- Upright at a rear corner of a balance's glass draught shield. Each balance has one on the left and one on the right: 5,000 a year in all.
- Datum: the post's screw axis, at the housing's floor.
- It stands between floor and top rail, 230 mm apart. An M4 screw comes in on the axis at each end, 6.7 mm deep below and 8.7 mm above.
- Rear pane: 3 mm glass, its front face 1.5 mm behind the axis, its edge 4.3 mm inward of it.
- Floor plate: 1.2 mm steel that lifts out. Its notch for the post has one edge 7.5 mm ahead of the axis and one 8 mm inward of it, with a 6 mm radius between them.
- Side door: glass that slides rearward past the post, its inner face 5.5 mm outward of the axis.
- The post stops this door. A button, 10 mm across and 67.5 mm up, stands 6 mm inward from the glass. Its rear edge must stop 7 mm ahead of the axis.
- Users push the door with up to 3 N.

Everything this post does, except taking screws, is the same over its whole height. So I extrude it in aluminium, saw it to 230 mm and anodise it. The section has a 3.3 mm port, the right size for tapping M4, so only 12 mm of thread has to be cut at each end and nothing is drilled. Because both ends are equal, a post turned end for end fits the other side, and one section serves for both.

The section is 12.5 x 14 mm. A groove 3.6 mm wide and 3.5 mm deep takes the rear pane with 0.3 mm of play at each face and at the edge. It leaves 2.2 mm of metal to the thread. The outer face stays 0.5 mm clear of the sliding door.

The front face is the door's stop. Its inner corner has a 6.5 mm radius, which clears the corner of the floor plate's notch and ends 1 mm inward of the axis. The button reaches only 0.5 mm inward, so it lands on the flat.

The model, in FreeCAD:

```python
"""Rear post, as it stands on the right.

x runs outward, y rearward and z up from the housing's floor; the screw axis is at x = 77.5, y = 87.
"""

import FreeCAD as App
import Part
from FreeCAD import Vector

FLOOR_Z = 95
GLASS, PLAY = 3, 0.3
REAR_PANE_Y = 88.5
PANE_LAP = 3.2
REAR_POST, REAR_PORT = (70, 80, 82.5, 94), (77.5, 87)
POST_TOP = 325
POST_THREAD = 12


def rounded(points, length):
    """A prism from corners (x, y) or (x, y, radius)."""
    corners = [Vector(p[0], p[1], 0) for p in points]
    prism = Part.Face(Part.makePolygon(corners + corners[:1])).extrude(Vector(0, 0, length))
    for x, y, radius in (p for p in points if len(p) > 2):
        middle = Vector(x, y, length / 2)
        edges = [e for e in prism.Edges if e.CenterOfMass.distanceToPoint(middle) < 0.001]
        prism = prism.makeFillet(radius, edges)
    return prism


def rear_post_section():
    x0, y0, x1, y1 = REAR_POST
    pane, root = (REAR_PANE_Y - PLAY, REAR_PANE_Y + GLASS + PLAY), x0 + PANE_LAP + PLAY
    return [(x0, y0, 6.5), (x1, y0, 0.8), (x1, y1, 0.8), (x0, y1, 0.5), (x0, pane[1], 0.4), (root, pane[1]), (root, pane[0]), (x0, pane[0], 0.4)]


section = rear_post_section()
port = REAR_PORT

length = POST_TOP - FLOOR_Z
piece = rounded(section, length)
piece = piece.cut(Part.makeCylinder(1.65, length, Vector(*port, 0)))
for z in (0, length - POST_THREAD):
    piece = piece.cut(Part.makeCylinder(2, POST_THREAD, Vector(*port, z)))

result = piece
Part.show(result)
```
